- Ends the turn of a robot's first axis just past half a turn each way. It hangs from the turning frame; a lug on the fixed base pushes it sideways until it rests against its pocket.
- Datum: the pivot, a hardened 14 mm pin that lies level and points at the turning axis. The stop pin's middle hangs on it 172 mm from that axis.
- Pocket: 38 mm wide along the pivot. Its two sides lean 17° and lie 18 mm from the pivot's axis, from 17 to 52 mm below it. Its roof is 21 mm above.
- Lug: top 107 mm below the pivot, flanks leaning 17°.
- Fixed ribs pass 146 mm below the pivot and must not be touched.
- Load: 2,450 N·m about the turning axis, so 14.2 kN at the lug.
- The axis turns at up to 175° a second, with 15 kg on a flange that reaches 1.985 m out.
- Weld spatter and damp; 400 a year.

A plain round bar does this job: 36 mm in diameter, so it lies flat along the pocket's leaning side and has 1 mm of play each way along the pivot. It hangs 130 mm below the pivot. That overlaps the lug by 23 mm when upright and clears the ribs by 16 mm.

The worst bending is at the pocket's mouth, which is 60 mm from the pivot along the swung pin. With the blow right at the tip the lever is 130 − 60 = 70 mm, and the leaning flank presses square to the pin with 14.2/cos 17° = 14.9 kN. 14.9 kN x 70 mm over π x 36³/32 = 4,580 mm³ gives 228 MPa. C45 yields above 300 MPa, so it withstands the drive's full, steady push once it lies against the pocket.

A run into the lug at full speed bends it. At 175° a second, or 3.05 rad/s, the 15 kg at 1.985 m alone carry ½ x 15 x (1.985 x 3.05)² = 275 J. The pin yields at about 20 kN, when its tip has sprung 0.25 mm, and that takes only 2.5 J. So a pin that was hit at speed must be replaced, and before the series starts a trial at full speed and load must show that the pin still stops the robot as it bends.

The pin is turned and cross-drilled 14.2 mm for the pivot, loose enough to swing by its own weight. Above the pivot it ends after 14 mm with a 3 mm chamfer, and clears the roof by 3 mm when it swings. Zinc plating keeps rust from jamming it.

The model, in OpenSCAD:

```openscad
// Stop pin.

$fn = 96;

PIN_RADIUS = 18;
STOP_PIN = [
    [0, -130],
    [PIN_RADIUS - 2, -130], [PIN_RADIUS, -130 + 2],
    [PIN_RADIUS, 14 - 3], [PIN_RADIUS - 3, 14],
    [0, 14]
];
PIVOT_EYE = 14.2;

difference() {
    rotate_extrude() polygon(STOP_PIN);
    rotate([90, 0, 0])
        cylinder(d = PIVOT_EYE, h = 2 * (PIN_RADIUS + 1), center = true);
}
```
